This shaft carries one wheel of a lunar rover and turns it from a gearbox. Distances run outward from the gearbox's mounting face.

- Gearbox shaft: 6 mm, two flats 4.5 mm across, ends at 16 mm. It may sit 0.06 mm off the bearings' axis and must take no side load.
- Two bearings, 12 × 21 × 5 mm, start at 20 and 35 mm. A 30 N preload passes between their inner rings through this part.
- Lip seal for a 12 mm shaft: 41 to 44.5 mm; a felt ring beyond it, to 46.5 mm.
- Polymer wheel hub: 12 mm bore from 49 mm, two flats 8 mm across from 53 to 62 mm. It must come off from outside.
- Torque 2 N m at peak; 30 N sideways at the ground, 109.5 mm from the axis.
- Heated drive inboard, very cold wheel outboard: pass little heat.
- 16 a year.

The titanium alloy Ti-6Al-4V conducts far less heat than aluminium and is lighter than steel. The side force bends the shaft with 30 × 109.5 = 3,300 N mm, which gives 19 MPa in the solid 12 mm section at the outer bearing.

It is turned, then both bearing seats are ground in one setting so that they share an axis. A 14.5 mm collar fills the 10 mm between the bearings and passes the preload on.

The inner end has a broached socket 9 mm deep, with 0.1 mm of play a side round the gearbox shaft. It takes torque but lets the shaft float. A 4.7 mm bore runs on behind it.

The hub stops against the shoulders where the two outer flats begin. The end lies 0.1 mm inside the hub's outer face, so a washer under an M4 screw first nips the polymer, then seats on metal.

The part in build123d (millimetres):

```python
"""Spindle. Z runs outward from its inner end, which lies 8 mm out from the gearbox's mounting face.

HUB_NOSE, SPINDLE_START, FLATS_START, SPINDLE_END and BEARINGS are distances from the rover's middle plane, 69 mm inboard of that face.
"""

from build123d import *

HUB_NOSE = 131
SHAFT_D = 6
SHAFT_FLATS = 4.5
SHAFT_FLOAT = 0.1
SPINDLE_D, SPINDLE_START, COLLAR_D, SOCKET_DEPTH = 12, 77, 14.5, 9
FLATS, FLATS_START, HUB_NIP = 8, 122, 0.1  # two flats drive the hub; the washer nips it, then seats on the spindle
SPINDLE_END = HUB_NOSE - HUB_NIP
BEARING_W = 5
BEARINGS = (89, 104)
PITCH = {2: 0.4, 2.5: 0.45, 3: 0.5, 4: 0.7}
DOWN = (0, 0, -1)
ON_BASE = (Align.CENTER, Align.CENTER, Align.MIN)


def outline(points, plane=Plane.XY, r=0):
    """A polygon on a plane. r rounds every corner; a third number rounds that corner."""
    with BuildSketch(plane) as sketch:
        Polygon(*[p[:2] for p in points], align=None)
        if r:
            fillet(sketch.vertices(), r)
        for x, y, radius in (p for p in points if len(p) == 3):
            fillet(sketch.vertices().sort_by_distance((x, y, 0))[0], radius)
    return sketch.sketch


def turned(outside, inside=None):
    """Revolves a profile of (radius, z) about Z; both lists run from the same end."""
    inside = inside or [(0, outside[0][1]), (0, outside[-1][1])]
    revolve(outline(outside + inside[::-1], Plane.XZ), Axis.Z)


def rod(d, z0, z1, at=((0, 0),), mode=Mode.ADD):
    with Locations(*[(x, y, z0) for x, y in at]):
        Cylinder(d / 2, z1 - z0, align=ON_BASE, mode=mode)


def block(length, width, z0, z1, at=((0, 0),), mode=Mode.ADD):
    with Locations(*[(x, y, z0) for x, y in at]):
        Box(length, width, z1 - z0, align=ON_BASE, mode=mode)


def drilled(mouths, along, d, depth):
    with Locations(*[Plane(m, z_dir=along).location for m in mouths]):
        Cylinder(d / 2, depth, align=ON_BASE, mode=Mode.SUBTRACT)


def tapped(mouths, along, d, depth):
    """Blind threads; the core hole goes three pitches further."""
    drilled(mouths, along, d, depth)
    drilled(mouths, along, d - PITCH[d], depth + 3 * PITCH[d])


SPINDLE_L = SPINDLE_END - SPINDLE_START
COLLAR = (BEARINGS[0] + BEARING_W - SPINDLE_START, BEARINGS[1] - SPINDLE_START)
SEAT_R, TRACK_R = SPINDLE_D / 2 + 0.003, SPINDLE_D / 2 - 0.015  # bearing seats k5; seal track and hub pilot f7
SPINDLE_OUTSIDE = [(SEAT_R - 0.5, 0), (SEAT_R, 0.5), (SEAT_R, COLLAR[0]), (COLLAR_D / 2, COLLAR[0]), (COLLAR_D / 2, COLLAR[1]), (SEAT_R, COLLAR[1]),
                   (SEAT_R, COLLAR[1] + BEARING_W), (TRACK_R, COLLAR[1] + BEARING_W + 0.2), (TRACK_R, SPINDLE_L - 0.8), (TRACK_R - 0.3, SPINDLE_L)]


def flatted(d, across):
    with BuildSketch() as sketch:
        Circle(d / 2)
        Rectangle(across, 2 * d, mode=Mode.INTERSECT)
    return sketch.sketch


SOCKET_D, SOCKET_FLATS = SHAFT_D + 2 * SHAFT_FLOAT, SHAFT_FLATS + 2 * SHAFT_FLOAT

with BuildPart() as spindle:
    turned(SPINDLE_OUTSIDE)
    extrude(flatted(SOCKET_D, SOCKET_FLATS), SOCKET_DEPTH, mode=Mode.SUBTRACT)
    rod(SOCKET_FLATS, 0, 2 * SOCKET_DEPTH, mode=Mode.SUBTRACT)
    tapped([(0, 0, SPINDLE_L)], DOWN, 4, 8)
    block(SPINDLE_D, 4, FLATS_START - SPINDLE_START, SPINDLE_L, [(0, s * (FLATS / 2 - 0.02 + 2)) for s in (-1, 1)], Mode.SUBTRACT)

result = spindle.part
```
